- The large wheel of a 2:1 toothed-belt drive in a robot's wrist. The small wheel has 32 teeth; the belt is AT5, 25 mm wide.
- Datum: the outer face of a 6002 bearing's inner ring on the same spindle. A second pulley, turning separately, ends level with it.
- Spindle: 15.012 mm across, ending 31 mm from the datum, with a 5×5×22 key centred at 15 mm. A 20 mm washer and an M6 screw close it.
- Belt centre: 16.5 mm from the datum.
- Two steel rims, 1.5 mm thick, 92 mm bore and 108 mm outside, are pressed on to guide the belt.
- A cover lies 39.8 mm from the datum.
- 37 N m peak; dry; 800 a year.

The ratio asks for 64 teeth. AT5 pulley bar is sold with the grooves already formed, so each wheel is sawn off and turned, and no teeth are cut. The bar is 6061-T6.

The key is the point to check in aluminium. 37 N m / 0.0075 m = 4.9 kN presses on 17 × 2 mm of flank, or 145 MPa, against a yield of about 275 MPa. The bore is 14.98 mm, a light press, so the key does not hammer.

A boss 22 mm across and 2 mm high touches only the bearing's inner ring. It holds the wheel clear of the neighbour that turns separately.

At each end of the toothed face a seat 92.1 mm across and 1.5 mm wide takes a rim. The seats lie below the groove floors at 98.5 mm, so the rims close the grooves. Between them 26 mm remain for the 25 mm belt.

The part in FreeCAD (millimetres):

```python
"""A5 pulley. z runs outward along the spindle; the datum, the outer face of the bearing's inner ring, lies at z = 146."""

import math
import FreeCAD as App
import Part
from FreeCAD import Vector

LEAD = 0.5
KEY_W = 5
KEY_SLOT = 2.3
BELT_PITCH = 5
PULLEY_TEETH = (32, 64)
PULLEY_W = 29
PULLEY_Y = (117, 148)
Z = Vector(0, 0, 1)


def sin(angle):
    return math.sin(math.radians(angle))


def cos(angle):
    return math.cos(math.radians(angle))


def tan(angle):
    return math.tan(math.radians(angle))


def polar(radius, angle):
    return radius * cos(angle), radius * sin(angle)


def outline(points):
    """A face through these corners."""
    return Part.Face(Part.makePolygon([*points, points[0]]))


def stepped(start, *steps, bore=False, lead=LEAD):
    """The line of a shaft or bore from start through steps (diameter, end z), its free corners chamfered."""
    way, points = -1 if bore else 1, []
    for k, (d, end) in enumerate(steps):
        before, after = (way * (d - steps[j][0]) > 2 * lead if 0 <= j < len(steps) else True for j in (k - 1, k + 1))
        points += [(d - 2 * lead * way, start), (d, start + lead)] if before else [(d, start)]
        points += [(d, end - lead), (d - 2 * lead * way, end)] if after else [(d, end)]
        start = end
    return points


def bored(start, *steps):
    return stepped(start, *steps, bore=True)


def half_section(outside, inside):
    return outline([Vector(-d / 2, 0, z) for d, z in [*outside, *inside[::-1]]])


def keyway(bore, z0, z1, width=KEY_W, depth=KEY_SLOT):
    return Part.makeBox(bore / 2 + depth, width, z1 - z0, Vector(0, -width / 2, z0))


def turned(outside, inside, keyed):
    piece = half_section(outside, inside).revolve(Vector(0, 0, 0), Z, 360)
    return piece.cut(keyway(keyed, outside[0][1], outside[-1][1]))


SPINDLE_D = 15
SPINDLE_HUB = SPINDLE_D - 0.02
GROOVE_FLOOR, GROOVE_DEPTH, GROOVE_FLANK, GROOVE_EDGE = 2.55, 1.1, 25, 0.25  # AT5: the belt's teeth seat on the floor
PULLEY_D = [round(BELT_PITCH / math.pi * teeth - 1.2, 1) for teeth in PULLEY_TEETH]
PULLEY_END, RIM_SEAT, RIM_T = PULLEY_Y[1] + PULLEY_W + 1, 92, 1.5


def large_pulley(y, start, hub, *bore):
    outside = stepped(
        start,
        (hub, y),
        (RIM_SEAT + 0.1, y + RIM_T),
        (PULLEY_D[1] + 1, y + PULLEY_W - RIM_T),
        (RIM_SEAT + 0.1, y + PULLEY_W),
        lead=0.3,
    )
    return outside, bored(start, *bore)


A5_PULLEY = large_pulley(PULLEY_Y[1], PULLEY_Y[0] + PULLEY_W, 22, (SPINDLE_HUB, PULLEY_Y[1] + PULLEY_W))


def toothed_bar(size):
    """The corners of the section of AT5 pulley bar; size is 0 for the small one and 1 for the large."""
    teeth, r, mouth = PULLEY_TEETH[size], PULLEY_D[size] / 2, GROOVE_FLOOR / 2 + GROOVE_DEPTH * tan(GROOVE_FLANK)
    half = [(r - GROOVE_DEPTH, GROOVE_FLOOR / 2), (r - GROOVE_EDGE, mouth - GROOVE_EDGE * tan(GROOVE_FLANK)), (r, mouth + GROOVE_EDGE)]
    groove = [*((radius, -off) for radius, off in half[::-1]), *half]
    return [
        Vector(*polar(radius, (k + 0.5) * 360 / teeth + math.degrees(off / radius)), 0)
        for k in range(teeth)
        for radius, off in groove
    ]


size = 1
bore = SPINDLE_HUB

wheel = turned(*A5_PULLEY, keyed=bore)
bar = outline(toothed_bar(size)).extrude(Z * (PULLEY_END + 1))

result = wheel.common(bar)
Part.show(result)
```
